Spacer for a toy robot's front wheel, one on each side of the hub; that makes 20,000 a year.

It keeps the wheel centred between two fork beams.
- The hub's face and the beam's inner face are 8.5 mm apart. Both are flat ABS and the hub turns against the beam.
- The axle through it is 4.0 mm round with two flats, and turns with the wheel.
- The wheel needs a little end play and must never bind.
- A sideways push on the wheel can reach 5 N.
- The beam is 12 mm wide and the hole in it is 4.2 mm, with a 0.3 mm lead-in. Round the hole lies a land 6.2 mm across; beyond it the face is recessed by 0.5 mm.
- Dry running, indoors. Children thread it on by hand, either way round.

Either end may rub, on the hub or on the beam, so the bush is acetal, which runs dry against ABS. It is 8.2 mm long in the 8.5 mm gap, which leaves 0.3 mm of play. The bore is 4.2 mm, 0.2 mm over the axle, with 0.3 mm lead-ins.

The ends are 8.2 mm across. That covers the land round the beam's hole and stays inside the beam's 12 mm width. About 12 mm² of flat face meets the land, so 5 N presses it with only 0.4 MPa.

Between the ends the outside drops to a 6.6 mm waist, which saves some plastic where nothing bears. The spool is the same both ways round, so it cannot go on wrongly.

It is injection moulded with the parting line along the axis, so that the waist is no undercut. Two end slides form the bore.

The part in OpenSCAD (millimetres):

```openscad
// Long bush.

$fn = 96;

LEAD_IN = 0.3;
RUN = 0.2;  // running clearance, on the diameter
AXLE_D = 4;
BUSH_D = 8.2;
BUSH_WAIST = 6.6;
BUSH_LONG = 8.2;

length = BUSH_LONG;
flange = 2.8;

bore = (AXLE_D + RUN) / 2;
out = BUSH_D / 2;
waist = BUSH_WAIST / 2;
end = length / 2;
slope = 0.25;

half = [
    [bore, end - LEAD_IN],
    [bore + LEAD_IN, end],
    [out - slope, end],
    [out, end - slope],
    [out, end - flange],
    [waist, end - flange - slope]
];

// A solid of revolution about z, from [r, z] corners.
module turned(profile) {
    rotate_extrude()
        polygon(profile);
}

turned(concat(half, [for (i = [len(half) - 1 : -1 : 0]) [half[i][0], -half[i][1]]]));
```
